Last gear in a mixer's gearbox. Distances run along the output shaft from its 38 mm shoulder, positive to the rear.

- **Shaft:** 28.04 mm seat from 0 to 41.8 mm, with a DIN 6885 key, 8 × 7 × 40, from 0.9 to 40.9 mm.
- **Rear bearing:** at 41.8 mm; touch only its inner ring, 33.6 mm outside.
- **Front bearing's housing:** 72 mm in diameter, ending at −2 mm.
- **Pinion:** 12 teeth, module 2, 20 degrees, profile shift +0.4, hardened, from −10 to 27 mm, centres 103 mm apart.
- **Neighbouring gear:** from 27 to 41 mm, coming within 24 mm of the shaft's axis.
- **Case:** leaves a 95 mm radius.

It turns at 30 rpm in oil, both ways, and must stand 620 N m at stall. 2,000 a year.

Centres of 103 mm and module 2 leave 91 teeth. A profile shift of −0.4 matches the pinion's +0.4 and keeps the centres standard. The tip diameter is 184.4 mm, inside the case.

At stall the teeth carry 620 N m / 91 mm = 6.8 kN, so I want all the face width there is. The rim is 35 mm wide, from −9.5 to 25.5 mm. To reach that far forward it overhangs the front bearing's housing, in a recess 76 mm across and 9.5 mm deep.

Behind the rim the hub is 42 mm in diameter, which passes the neighbouring gear by 3 mm. It ends in a 33 mm nose that meets only the bearing's inner ring.

The bore is 28 mm, a 0.04 mm press fit that shares the torque with the key. A lead-in of 0.6 mm at 20 degrees starts it straight. The wheel is turned from 16MnCr5 bar, hobbed, keyed and case-hardened to match the pinion. Hardening moves the bore by hundredths, as much as the press fit itself, so the bore is ground to 28 mm afterwards.

The part in FreeCAD (millimetres):

```python
"""Output wheel. z = 0 is the rim's front face, 9.5 mm ahead of the shaft's shoulder; z runs to the rear."""

from math import acos, cos, pi, radians, sin, tan

import FreeCAD as App
import Part
from FreeCAD import Vector

B6205 = (25, 33.6, 52, 15)
MODULE_2 = 2
TEETH_2 = 91
SHIFT = 0.4
BACKLASH = 0.12
SEAT_FLOOR_Z = 84  # this, WHEEL_2_Z, WEB_Z and HUB_2_END run from the gearbox's front face, 17.5 mm ahead of the rim's
WHEEL_2_Z = (17.5, 52.5)
WEB_Z = 27
RECESS_D = 76
END_PLAY = 0.2
HUB_2_END = SEAT_FLOOR_Z - B6205[3] - END_PLAY
SEAT_2 = 28
HUB_2_D = 42
NOSE_2 = 33
HUB_FILLET = 2
KEY_2 = (8, 7, 40, 4, 3.3)
LEAD_IN, LEAD_ANGLE = 2, 20  # length of the cone that cuts the bore's lead-in, and its angle a side
BORE_LEAD = 0.6  # a side, at the front end of the bore: it starts the press fit and clears the shaft's corner
OUTPUT_WHEEL = (MODULE_2, TEETH_2, WHEEL_2_Z[1] - WHEEL_2_Z[0], HUB_2_D, NOSE_2, HUB_2_END - WHEEL_2_Z[0], SEAT_2, KEY_2, WEB_Z - WHEEL_2_Z[0])


def tip_radius(module, teeth, shift):
    return module * (teeth / 2 + 1 + shift)


def gear_outline(module, teeth, shift):
    """Involute teeth of 20 degrees, one on +x."""
    alpha, tip = radians(20), tip_radius(module, teeth, shift)
    base, root = module * teeth / 2 * cos(alpha), tip - 2.25 * module
    pitch = 2 * pi / teeth

    def flank(radius, middle, side):
        roll = acos(base / radius)
        half = (pi / 2 + 2 * shift * tan(alpha) - BACKLASH / module) / teeth + tan(alpha) - alpha - tan(roll) + roll
        return Vector(radius * cos(middle + side * half), radius * sin(middle + side * half), 0)

    edges = []
    for k in range(teeth):
        left, right = ([flank(r, k * pitch, side) for r in (root, (root + tip) / 2, tip)] for side in (-1, 1))
        following = flank(root, (k + 1) % teeth * pitch, -1)
        edges += [
            Part.Arc(left[0], left[1], left[2]).toShape(),
            Part.LineSegment(left[2], right[2]).toShape(),
            Part.Arc(right[2], right[1], right[0]).toShape(),
            Part.LineSegment(right[0], following).toShape(),
        ]
    return Part.Wire(edges)


def gear_wheel(module, teeth, width, hub, nose, length, bore, key, recess):
    wheel = Part.Face(gear_outline(module, teeth, -SHIFT)).extrude(Vector(0, 0, width))
    wheel = wheel.fuse(Part.makeCylinder(hub / 2, length - 1.5 - width, Vector(0, 0, width)))
    hub_foot = [e for e in wheel.Edges if e.isClosed() and abs(e.CenterOfMass.z - width) < 1]
    wheel = wheel.makeFillet(HUB_FILLET, hub_foot)
    wheel = wheel.fuse(Part.makeCylinder(nose / 2, 1.5, Vector(0, 0, length - 1.5)))

    lead_radius = bore / 2 + BORE_LEAD
    lead = Part.makeCone(lead_radius, lead_radius - LEAD_IN * tan(radians(LEAD_ANGLE)), LEAD_IN, Vector(0, 0, recess))
    keyway = Part.makeBox(bore / 2 + key[4], key[0], length, Vector(0, -key[0] / 2, 0))
    return (
        wheel.cut(Part.makeCylinder(RECESS_D / 2, recess))
        .cut(Part.makeCylinder(bore / 2, length))
        .cut(lead)
        .cut(keyway)
    )


result = gear_wheel(*OUTPUT_WHEEL)
Part.show(result)
```
